Four equal pads keep a wearer's back off the hard plate of a load-carrying back frame.

Requirements, with heights from the plate's lower edge and widths from its centre line:
- One pad lies low, between the hip belt's upper edge at 99 mm and two upright side pads that begin at 134 mm.
- Three lie high, between the side pads' upper ends at 334 mm and the plate's top edge at 424 mm.
- Shoulder straps lie on the plate from 82 mm outward on both sides.
- The belt is 10 mm thick where it lies on the plate, and the wearer should feel no step beside it.
- Two rivet heads, 2.4 mm high, stand out of the plate at a height of 349 mm, 8 mm to each side of the centre line.
- A 34 kg pack presses the frame against the lower back with about 300 N, which the low pad and the belt share.
- The pads meet sweat and wet clothing, and air should pass between them.
- 600 a year.

A pad against the back has to be soft, dry to the touch and cheap to replace. Foam with a knit face, die-cut from sheet, gives that with no sewing, and its flat back can be glued to the plate.

The thickness is 10 mm, level with the belt, so there is no ridge where the two meet. It also leaves 7.6 mm of foam over the rivet heads. All 300 N on the low pad alone would be 300 / 4,100 = 0.07 MPa, enough to squash soft foam flat and hurt the back. But the belt is level with it and pads 236 x 95 mm of the plate, so evenly shared the load is 300 / 26,500 = 0.011 MPa.

The width of 160 mm leaves 2 mm to the shoulder strap on each side. The height of 26 mm suits both places: one pad fits the lower field of 35 mm, and three fit the upper field of 90 mm with 12 mm left over for gaps. One large pad up there would need a second shape and would shut the air out.

The corners have a radius of 10 mm, which leaves no sharp tip to lift as clothing rubs over it.

The part in OpenSCAD (millimetres):

```openscad
// Back pad. The origin is the middle of its glued back, not the plate's edge; x runs across the plate, y up, z toward the wearer.

$fn = 96;

BELT_T = 10;
PAD_R = 10;
RIB_W = 160;
RIB_H = 26;
width = RIB_W;
height = RIB_H;
t = BELT_T;

module cushion() {
    linear_extrude(height = t)
        offset(r = PAD_R)
            square([width - 2 * PAD_R, height - 2 * PAD_R], center = true);
}

cushion();
```
